Two small rocking shafts run above the top plate of a bird automaton. Each end of each shaft needs a support that stands on the plate.

Heights are from the plate's upper face:
- Shaft: 2.0 mm steel, horizontal, its axis at 20.7 mm. It is slid in endways and rocks up to 15°.
- Plate: brass, 2 mm thick, with a 2.0 mm through hole under each support.
- A flange of the case hangs at 23.2 mm.
- Along the shaft, the nearest moving part is 1.8 mm from the hole's axis and must not rub.

The worst support takes about 8 N sideways at the shaft. It should give way by less than 0.1 mm, or the timing of a lid suffers.

Four per box make 48 a year.

This is a slim column with a bearing near its top, loaded sideways. A turned pillar with a cross hole does it in one piece, and brass makes a good plain bearing for a steel shaft.

The neighbour at 1.8 mm sets the diameter. At 3.5 mm the pillar keeps 0.05 mm of running play, and a thinner one would only lose stiffness. Under 8 N the top moves 8 x 20.7³ / (3 x 100,000 x 7.4) = 0.03 mm.

The cross hole is 2.1 mm, which forgives small errors between two pillars in line and leaves 0.7 mm of wall on each side. The top ends at 22.7 mm, 0.5 mm below the flange.

A 1.95 mm spigot fills the plate's thickness and is soldered. Alone it would see 8 x 20.7 / 0.73 = 230 MPa, which half-hard brass bears, and the soldered shoulder shares the load.

CAD program (OpenSCAD, mm):

```openscad
// Rock pillar. The plate's upper face, from which the brief counts heights, lies at z = 28.5 (ROOF).

$fn = 96;

SEAM = 0.05;
SEAT = 2;
PLATE = 2;
CEILING = 26.5;
ROOF = CEILING + PLATE;
ROCK_Z = 49.2;
ROCK_PILLAR = 3.5;
ROCK_SHAFT = 2;

edge_break = 0.15;

// A stepped round about Z: a spigot up to ROOF, then the pillar. Ends are chamfered.
module pillar() {
    r0 = (SEAT - SEAM) / 2;
    r1 = ROCK_PILLAR / 2;
    top = ROCK_Z + 2;
    rotate_extrude()
        polygon([
            [0, CEILING],
            [r0 - edge_break, CEILING],
            [r0, CEILING + edge_break],
            [r0, ROOF],
            [r1, ROOF],
            [r1, top - edge_break],
            [r1 - edge_break, top],
            [0, top]
        ]);
}

difference() {
    pillar();
    translate([-2, 0, ROCK_Z])
        rotate([0, 90, 0])
            cylinder(d = ROCK_SHAFT + 0.1, h = 4);
}
```
